A hot vacuum vessel stands on four feet. The front pair locates it, and the rear pair, designed here, must let it grow as it heats to 350 °C.
- Datum: the axis of the holding bolt and the top of the mica pad, 46 × 40 mm, under the foot.
- The front feet are 330 mm ahead. This foot's middle is 341 mm from the vessel's centre plane.
- The bolt clamps a bush of 12.7 mm diameter that stands 4.96 mm above the pad, with a 23 mm washer on top. The foot must slide beneath that washer.
- The vessel's rib is a stainless plate. Its rear face is 28.2 mm ahead of the axis, and its lower edge 38.6 mm above the pad.
- A separate web, welded to the shell, closes the foot's inner side.
- Download: an estimated 2.8 kN, still to be tested.
- The insulation leaves a pocket 103 mm high.
- 120 a year.

The foot is an angle, folded from 4.76 mm plate and 46 mm wide like its pad. The bush stands 4.96 mm high, so the sole keeps 0.2 mm of play under the washer and can slide.

The hole sets how far. Between the front and rear feet the vessel grows 330 × 0.0058 = 1.9 mm, and from its centre to this foot 341 × 0.0058 = 2.0 mm. Together that is 2.75 mm at a slant. An 18.5 mm hole round the 12.7 mm bush gives 2.9 mm every way. That leaves only 0.15 mm, so the bush must stand in the middle of the cold hole when its bolt is tightened.

The upright leg is 100 mm high. It overlaps the rib by 61 mm, which gives room for long welds. By itself the angle would be too weak: 2,800 × 26 / 174 = 418 N/mm² in the leg. So its inner edges are left straight and flush for the web, which carries the sole directly.

It is 304, like the rib, for the weld and the heat. Laser cutting and one bend suit 120 a year.

The part in OpenSCAD (millimetres):

```openscad
// Vessel foot. Its wide hole lets the vessel grow toward the rear.

$fn = 96;

SHELL_T = 4.76;
RIB_T = 9.53;
FOOT_W = 46;
FOOT_H = 100;
FOOT_REACH = 33;
FOOT_PAD_L = 40;
FOOT_HOLE = 18.5;
BEND_R = 6;  // inside radius
eps = 0.01;

// Points on an arc from angle a to angle b.
function arc(centre, r, a, b, steps = $fn / 4) =
    [for (i = [0 : steps]) let (angle = a + (b - a) * i / steps)
        centre + r * [cos(angle), sin(angle)]];

// Section of the bent sheet in y and z. y runs toward the vessel's rear:
// "back" is the face on the rib, ahead of the bolt, and "front" the sole's free end.
module foot_section() {
    back = RIB_T / 2 - FOOT_REACH;
    front = FOOT_PAD_L / 2;
    outer_r = BEND_R + SHELL_T;
    centre = [back + outer_r, outer_r];

    polygon(concat(
        [[back, FOOT_H]],
        arc(centre, outer_r, 180, 270),
        [[front, 0], [front, SHELL_T]],
        arc(centre, BEND_R, 270, 180),
        [[back + SHELL_T, FOOT_H]]
    ));
}

module foot_angle() {
    rotate([90, 0, 90])
        linear_extrude(FOOT_W, center = true)
            foot_section();
}

module foot() {
    difference() {
        foot_angle();
        translate([0, 0, -eps])
            cylinder(d = FOOT_HOLE, h = SHELL_T + 2 * eps);
    }
}

foot();
```
